A short one-sided axle carries a ball bearing of 12 mm bore, 8 mm width and 17.1 mm inner-ring diameter on a solar panel washing robot. It supports the free side of each track's drive wheel, and each of two small nose wheels. All distances are from the flat plate it stands on. An M6 screw comes through that plate from behind: 16 mm long through 4 mm of plate at the drive wheels, 20 mm long through 10 mm at the nose wheels. The bearing's near face is 7 mm out, and the bearing must not walk off the end. Inside the drive wheel a motor hub ends 45 mm out, on the same axis. The bearing may load the axle sideways with 240 N. Water and grit are always present. With four to a robot, the yearly number is 1,600.

With the load 11 mm from the plate, the root moment is 240 N x 11 mm = 2.6 N m. Only the joint at the plate is in question, since the axle is held by one screw. A foot 16 mm across stays closed if the M6 pulls with about 1.2 kN, a fraction of its normal tightening.

That 16 mm foot runs out 7 mm and serves as the bearing's shoulder, touching the inner ring alone. The journal beyond is 11.98 mm, so the ring slides on. A groove 11.5 mm across and 1.1 mm wide starts 15 mm out, right behind the bearing, for a standard 12 mm circlip.

The axle ends at 18 mm, well short of the motor hub. The M6 thread runs right through, so there is no blind hole to clear of chips and either screw length fits. Stainless 303 bar, turned and passivated, needs no coating on the journal.

The model, in CadQuery:

```python
"""Stub axle."""

import cadquery as cq

EDGE = 0.5  # lead-in chamfer
SHAFT_D = 12
B6001 = (12, 28, 8, 17.1)
GROOVE_D = 11.5
GROOVE_W = 1.1
COLLAR_D = 16
SLIP = 0.02
JOURNAL = SHAFT_D - SLIP
TRACK_W = 60
SEAT_Y = TRACK_W / 2 - B6001[2]
PLATE_Y = 37
STUB_AXLE_L = 18

STUB_COLLAR, STUB_SEAT = PLATE_Y - TRACK_W / 2, PLATE_Y - SEAT_Y

axle = (
    cq.Workplane("XY")
    .circle(COLLAR_D / 2)
    .extrude(STUB_COLLAR)
    .faces(">Z")
    .workplane()
    .circle(JOURNAL / 2)
    .extrude(STUB_SEAT - STUB_COLLAR)
    .faces(">Z")
    .workplane()
    .circle(GROOVE_D / 2)
    .extrude(GROOVE_W)
    .faces(">Z")
    .workplane()
    .circle(JOURNAL / 2)
    .extrude(STUB_AXLE_L - STUB_SEAT - GROOVE_W)
    .faces("<Z or >Z")
    .edges()
    .chamfer(EDGE)
    .faces(">Z")
    .workplane()
    .hole(6)
)

result = axle
```
